- Carries the tyre of an indoor robot and takes drive through a slip clutch. Two per robot, 60,000 a year.
- Datum: the shaft's shoulder, z outward. Shaft 5.96 mm up to the shoulder, 4.96 beyond; the rim turns on it when the clutch slips.
- Gearbox nose behind ends at z −14.1.
- Clutch: its back at z 3, 3 mm thick, with two sprung lobes of 35° flanks to radius 25.85. They must yield by about 0.65 mm to slip.
- Tyre: elastic, bore 94.4 mm, z −11.5 to 7.1, with an inner bead 1.2 mm high at z 1.5.
- Trim ring and hubcap: four snap hooks each, every 90°, 7 mm wide and 1 thick, outer faces at radius 43.7 and 34, catching near z 0.
- Loads: 54 N at the tyre's middle (z −2.2); 0.26 N m at slip.

Everything hangs on one 3 mm web that rests against the shaft's shoulder. I mould the rim in ABS, which is stiff enough and takes the snap hooks.

The hub runs back to z −13, 1.1 mm clear of the gearbox. Only 2.8 mm of its bore fits closely, at 6.04 mm. That land lies under the tyre's middle, so the 54 N passes straight into the shaft at 54 / (6 × 2.8) = 3.2 MPa.

On the web's front stands a ring with 72 flutes, 0.77 mm deep and with 35° flanks like the lobes. Its crests lie at radius 25.2, so the lobes must yield by 0.65 mm to pass.

The tyre's seat is 96.4 mm across, which stretches the tyre by 2 mm. Its groove lies over the web, where the 2.7 to 2.8 mm drum is backed. Eight slots take the hooks, and eight ribs stiffen the web between them. The gate is on the hub's end, so that the plastic fills evenly and the rim runs true.

The model, in build123d:

```python
"""Rim. Here z runs outward from the robot's middle, so the shaft's shoulder, the brief's datum, lies at z = 87.5."""

import math
from build123d import *

RIB = 1.2
DRAFT = 0.6
TYRE_IN = 76
TYRE_OUT = 94.6
RIM_R = 48.2
DRUM_IN, WEB, HUB_START, HUB_D = 45.6, (87.5, 90.5), 74.5, 10.4
TYRE_BEAD = 1.2
RING_HOOK = 43.7
CAP_HOOK = 34
HOOK_W = 7
CLUTCH_W = 3
FLUTES = 72
FLUTE_R = 25.2
FLUTE_ANGLE = 35
INNER_BUSH = (5, 8, 5)
OUTER_BUSH = (6, 9, 6)
LAND = 2.8
SHAFT_D = OUTER_BUSH[0]
SHAFT_END_D = INNER_BUSH[0]


def polar(r, degrees):
    return r * math.cos(math.radians(degrees)), r * math.sin(math.radians(degrees))


def blocks(spots, tip, root, size, corner=0.0, mode=Mode.ADD, draft=DRAFT):
    """Ribs, pads or pockets of that size at the height tip, drafted toward the height root."""
    grow = abs(tip - root) * math.tan(math.radians(draft))
    with BuildSketch(Plane((0, 0, root), x_dir=(1, 0, 0), z_dir=(0, 0, 1 if tip > root else -1))) as foot:
        with Locations(*[(x, y if tip > root else -y) for x, y in spots]):
            if corner:
                RectangleRounded(size[0] + 2 * grow, size[1] + 2 * grow, corner + grow)
            else:
                Rectangle(size[0] + 2 * grow, size[1] + 2 * grow)
    extrude(foot.sketch, amount=abs(tip - root), taper=draft, mode=mode)


def turned(points, mode=Mode.ADD):
    """An outline of (r, z) revolved about z."""
    with BuildSketch(Plane.XZ) as section:
        with BuildLine():
            Polyline(*points, close=True)
        make_face()
    revolve(section.sketch, axis=Axis.Z, mode=mode)


WEB_MID = sum(WEB) / 2


def tyre_seat(start, grow=0.0):
    """The rim's face under the tyre, with the groove for the tyre's bead"""
    r = RIM_R + grow
    return [(r + 0.18, start), (r, WEB_MID - 2), (r - TYRE_BEAD, WEB_MID - 0.9), (r - TYRE_BEAD, WEB_MID + 0.9), (r, WEB_MID + 2), (r + 0.1, TYRE_OUT)]


def hook_slots():
    with BuildSketch(Plane.XY.offset(WEB[0])) as slots:
        for face in (RING_HOOK, CAP_HOOK):
            with PolarLocations(face + 0.05 - 1, 4):
                Rectangle(2, HOOK_W + 0.3)
    return slots.sketch


FLANK = math.tan(math.radians(FLUTE_ANGLE))

lip, r, web_r = TYRE_IN + 0.3, SHAFT_D / 2 + 0.02, SHAFT_END_D / 2 + 0.05
with BuildPart() as rim:
    turned([(r + 0.4, HUB_START), (HUB_D / 2, HUB_START), (HUB_D / 2 + 0.15, WEB[0]), (DRUM_IN - 0.9, WEB[0]), (DRUM_IN - 0.2, WEB[0] - 1.5), (DRUM_IN, lip), *tyre_seat(lip),
            (DRUM_IN + 0.05, TYRE_OUT), (DRUM_IN - 0.05, WEB[1] + 1.2), (DRUM_IN - 0.9, WEB[1]), (web_r, WEB[1]), (web_r, WEB[0]), (r, WEB[0]),
            (r, WEB[0] - LAND), (r + 0.08, HUB_START + LAND), (r + 0.08, HUB_START + 0.4)])
    with BuildPart(mode=Mode.PRIVATE) as rib:
        blocks([((DRUM_IN + HUB_D / 2) / 2, 0)], WEB[0] - 10, WEB[0], (DRUM_IN - HUB_D / 2 + 1, RIB + 0.2))
    with PolarLocations(0, 8, start_angle=22.5):
        add(rib.part)
    with BuildSketch(Plane.XY.offset(WEB[1])):  # the clutch's fluted ring
        depth = math.pi * FLUTE_R / FLUTES * FLANK
        Circle(FLUTE_R + depth + 1.6)
        Polygon(*[polar(FLUTE_R + depth * (1 - k % 2), 180 * k / FLUTES) for k in range(2 * FLUTES)], align=None, mode=Mode.SUBTRACT)
    extrude(amount=CLUTCH_W)
    extrude(hook_slots(), amount=WEB[1] - WEB[0], mode=Mode.SUBTRACT)

result = rim.part
```
